This part joins the left track of a small robot to its sheet-metal body and serves as a carrying handle. Datum: x forward from the body's middle, y up from the track's axles, 46 mm above the floor.

- Body wall: M4 nuts at (-56, ±14).
- Gearmotor behind the wall, shaft at (81, 0): M4 threads at x 52 and 94, y ±14.
- Bearing sleeve at (81, 0): 26 mm spigot, three M3 screws evenly spaced on a 20.5 mm radius, one of them straight ahead of the shaft.
- Four 8 mm cross bars at (±36, ±32), with 7.5 mm ends tapped M4; the part must locate them.
- Idler axle: its 9 mm end slides along y 0 from x -96.5 to -77.7. An M3 screw from the rear draws it, 3 mm out from the wall.
- Room: 7 mm between wall and pulleys; at least 5 mm above the floor.
- One hand may lift the whole robot: 100 N.
- 150 a year, used in dust.

All interfaces lie in one plane, so a flat plate can carry them and rise into a handle. At 150 a year it is laser cut from 6061, then milled and drilled in a jig, with no tooling.

The tension screw sets the thickness. Its 3.4 mm hole runs into the rear edge, and 6 mm of plate leaves 1.3 mm on each side. The slot is 31 x 9.3 mm, with 12 mm of metal behind it for the screw's head to pull against.

Shallow 7.5 mm seats, 1.5 mm deep, locate the cross bars. Their screws are countersunk on the wall side, so that the plate lies flat. The body and gearmotor screws are countersunk on the track side.

The hand opening is 83 x 22 mm under a bar 6 mm high. Sharp laser-cut edges would cut into a hand that lifts 100 N, so the opening has a 0.8 mm chamfer on both sides. The outer edge has the same chamfer, all round on the track side and above y 38 on the wall side. Lower down the wall side stays square: no hand holds it there, and the tension screw's head needs that edge. With its four corners chamfered, the bar sees about 100 x 83 / 8 / 32.8 = 32 MPa at 100 N, which 6061 bears easily.

CAD program (FreeCAD, mm):

```python
"""Inner plate left."""

import FreeCAD as App
import Part
from FreeCAD import Vector
from math import cos, radians, sin

CLEAR = {2.5: 2.7, 3: 3.4, 4: 4.5, 5: 5.3, 6: 6.4}  # clearance holes
SINK = {3: 6.5, 4: 8.6}  # DIN 74 A countersinks, in which DIN 965 heads lie 0.1 under the face
EDGE = 0.3  # lead-in at the mouth of the bearing sleeve's seat
DRIVE_X = 81
PLATE_T = 6
PLATE_HALF, PLATE_UP, PLATE_DOWN, PLATE_END_R, PLATE_EDGE = 81.5, 49, 40, 31.5, 0.8
HANDLE_W, HANDLE_UP, GRIP_W, GRIP_H = 103, 77, 83, 22
HAND_EDGE_Y = 38  # from here up, the outer edge is chamfered on the wall side too
SLOT_X, SLOT_L, SLOT_W = -85.5, 31, 9.3
SPACER_X = 36
SPACER_Z = 32
SPACER_SEAT_D, SPACER_SEAT_L = 7.5, 1.5  # seats for the cross bars' ends
SPACERS = [(x, z) for z in (SPACER_Z, -SPACER_Z) for x in (-SPACER_X, SPACER_X)]
GEARBOX_HOLES = [(x, z) for x in (13, -29) for z in (14, -14)]
SLEEVE_PILOT_D = 26
SLEEVE_SCREW_R = 20.5
SLEEVE_SCREWS = 3
TUB_SCREWS = [(-56, z) for z in (14, -14)]
UP, DOWN = Vector(0, 0, 1), Vector(0, 0, -1)
TOL = 0.01


def polar(r, angle, x=0.0, y=0.0):
    return x + r * cos(radians(angle)), y + r * sin(radians(angle))


def ring_of(r, count, start=0.0, x=0.0, y=0.0):
    return [polar(r, start + 360 * k / count, x, y) for k in range(count)]


def rounded(prism, corners):
    """A plate with its upright edges rounded, from their places (x, y, radius)."""
    for x, y, radius in corners:
        middle = Vector(x, y, PLATE_T / 2)
        edges = [e for e in prism.Edges if (e.CenterOfMass - middle).Length < TOL]
        prism = prism.makeFillet(radius, edges)
    return prism


def drilled(d, sink, point, way):
    """A through hole that runs from point along way, with a 90 degree countersink."""
    depth = (sink - d) / 2
    cone = Part.makeCone(sink / 2, d / 2, depth, point, way)
    return cone.fuse(Part.makeCylinder(d / 2, PLATE_T, point + way * depth, way))


def arc(*points):
    return Part.Arc(*[Vector(x, y, 0) for x, y in points]).toShape()


def track_plate_outline():
    foot = PLATE_HALF - (PLATE_DOWN - PLATE_END_R)
    end = PLATE_HALF + PLATE_END_R
    lower = [(-PLATE_HALF, -PLATE_END_R), (-foot, -PLATE_DOWN), (foot, -PLATE_DOWN), (PLATE_HALF, -PLATE_END_R)]
    upper = [(PLATE_HALF, PLATE_END_R), (PLATE_HALF, PLATE_UP), (HANDLE_W / 2, PLATE_UP), (HANDLE_W / 2, HANDLE_UP),
             (-HANDLE_W / 2, HANDLE_UP), (-HANDLE_W / 2, PLATE_UP), (-PLATE_HALF, PLATE_UP), (-PLATE_HALF, PLATE_END_R)]
    outline = Part.Wire(
        Part.makePolygon([Vector(x, y, 0) for x, y in lower]).Edges
        + [arc((PLATE_HALF, -PLATE_END_R), (end, 0), (PLATE_HALF, PLATE_END_R))]
        + Part.makePolygon([Vector(x, y, 0) for x, y in upper]).Edges
        + [arc((-PLATE_HALF, PLATE_END_R), (-end, 0), (-PLATE_HALF, -PLATE_END_R))])
    blends = [(foot, -PLATE_DOWN, 9), (PLATE_HALF, -PLATE_END_R, 6), (PLATE_HALF, PLATE_END_R, 6), (PLATE_HALF, PLATE_UP, 9),
              (HANDLE_W / 2, PLATE_UP, 10), (HANDLE_W / 2, HANDLE_UP, 12)]
    return rounded(Part.Face(outline).extrude(Vector(0, 0, PLATE_T)),
                   [(s * x, y, radius) for x, y, radius in blends for s in (-1, 1)])


def tension_slot():
    rear, front, half = SLOT_X - SLOT_L / 2, SLOT_X + SLOT_L / 2, SLOT_W / 2
    slot = Part.makeBox(SLOT_L, SLOT_W, PLATE_T, Vector(rear, -half, 0))
    return rounded(slot, [(rear, -half, 4.5), (front, -half, 2), (front, half, 2), (rear, half, 4.5)])


def grip():
    x, low, high = (GRIP_W - GRIP_H) / 2, PLATE_UP, PLATE_UP + GRIP_H
    middle = (low + high) / 2
    outline = Part.Wire([
        Part.makeLine(Vector(-x, low, 0), Vector(x, low, 0)),
        arc((x, low), (GRIP_W / 2, middle), (x, high)),
        Part.makeLine(Vector(x, high, 0), Vector(-x, high, 0)),
        arc((-x, high), (-GRIP_W / 2, middle), (-x, low)),
    ])
    return Part.Face(outline).extrude(Vector(0, 0, PLATE_T))


def is_hand_edge(edge):
    """The upper part's edges on the wall side, but for the line of the joint, and the grip's on the track side."""
    c = edge.CenterOfMass
    if c.y < HAND_EDGE_Y + TOL:
        return False
    in_grip = abs(c.x) < GRIP_W / 2 and c.y < PLATE_UP + GRIP_H + TOL
    return c.z < TOL or (c.z > PLATE_T - TOL and in_grip)


TENSION_HOLE = Vector(-PLATE_HALF - PLATE_END_R, 0, PLATE_T / 2)
TENSION_HOLE_L = SLOT_X - SLOT_L / 2 - TENSION_HOLE.x + 2
INNER_PLATE_SINKS = TUB_SCREWS + [(DRIVE_X + x, y) for x, y in GEARBOX_HOLES]
SLEEVE_HOLES = ring_of(SLEEVE_SCREW_R, SLEEVE_SCREWS, 0, DRIVE_X)

# The laser-cut plate
blank = track_plate_outline().cut(tension_slot()).cut(grip())

# A chamfer runs on along a smooth outline, so the upper part gets its edges for the hand before the lower part joins it
hand_area = Part.makeBox(4 * PLATE_HALF, 4 * PLATE_HALF, 2 * PLATE_T, Vector(-2 * PLATE_HALF, HAND_EDGE_Y, -PLATE_T / 2))
upper_part = blank.common(hand_area)
upper_part = upper_part.makeChamfer(PLATE_EDGE, [e for e in upper_part.Edges if is_hand_edge(e)])
plate = upper_part.fuse(blank.cut(hand_area)).removeSplitter()
track_side = [f for f in plate.Faces if f.CenterOfMass.z > PLATE_T - TOL][0]
plate = plate.makeChamfer(PLATE_EDGE, track_side.OuterWire.Edges)

# seat of the bearing sleeve
plate = plate.cut(drilled(SLEEVE_PILOT_D, SLEEVE_PILOT_D + 2 * EDGE, Vector(DRIVE_X, 0, PLATE_T), DOWN))
for x, y in SLEEVE_HOLES:
    plate = plate.cut(Part.makeCylinder(3 / 2, PLATE_T, Vector(x, y, 0)))
for x, y in INNER_PLATE_SINKS:
    plate = plate.cut(drilled(CLEAR[4], SINK[4], Vector(x, y, PLATE_T), DOWN))
for x, y in SPACERS:
    plate = plate.cut(drilled(CLEAR[4], SINK[4], Vector(x, y, 0), UP))
    plate = plate.cut(Part.makeCylinder(SPACER_SEAT_D / 2, SPACER_SEAT_L, Vector(x, y, PLATE_T - SPACER_SEAT_L)))
plate = plate.cut(Part.makeCylinder(CLEAR[3] / 2, TENSION_HOLE_L + 1, TENSION_HOLE - Vector(1, 0, 0), Vector(1, 0, 0)))

result = plate.mirror(Vector(0, 0, 0), Vector(0, 0, 1))
Part.show(result)
```
